Eighty of these a year hold the board deck of a quadcopter 22 mm below its main plate, eight to an aircraft. An M2.5 × 10 countersunk screw comes down through the 5 mm main plate into one end, and an M2.5 × 6 screw comes up through the 2.4 mm deck into the other. Deck and boards weigh less than 100 g, and a hard landing multiplies that roughly tenfold; wires and plugs pass through the gaps between the posts.

The load is small: 100 g at ten times its weight is 10 N, or little more than 1 N a post. What counts is a true length, so that the two plates lie parallel, and threads that survive the deck being taken off for repairs.

Aluminium 6061 bar gives both at little mass. I turn it to 5 mm across, which leaves 1.25 mm of metal around an M2.5 thread and keeps the gaps wide for the plugs.

The core hole runs right through, and each end is tapped 8 mm deep. The screws enter 5 mm at the top and 3.6 mm at the bottom, so neither reaches the end of its thread. Both ends are alike, and a post cannot be fitted the wrong way up. A countersink at each mouth helps the screw to start, and small chamfers take off the outer edges.

CAD program (CadQuery, mm):

```python
"""Post."""

import cadquery as cq

LEAD_IN = 0.3
POST_D = 5
POST_L = 22
POST_CORE, POST_SINK, POST_THREAD = 2.05, 2.8, 8  # M2.5 at both ends

post = (
    cq.Workplane("XY")
    .circle(POST_D / 2)
    .extrude(POST_L)
    .edges("%CIRCLE")
    .chamfer(LEAD_IN)
    .faces(">Z")
    .workplane(origin=(0, 0, POST_L))
    .hole(POST_CORE)
)
for end in (">Z", "<Z"):  # M2.5
    post = (
        post.faces(end)
        .workplane(origin=(0, 0, 0))
        .cskHole(2.5, POST_SINK, 90, depth=POST_THREAD)
    )

result = post
```
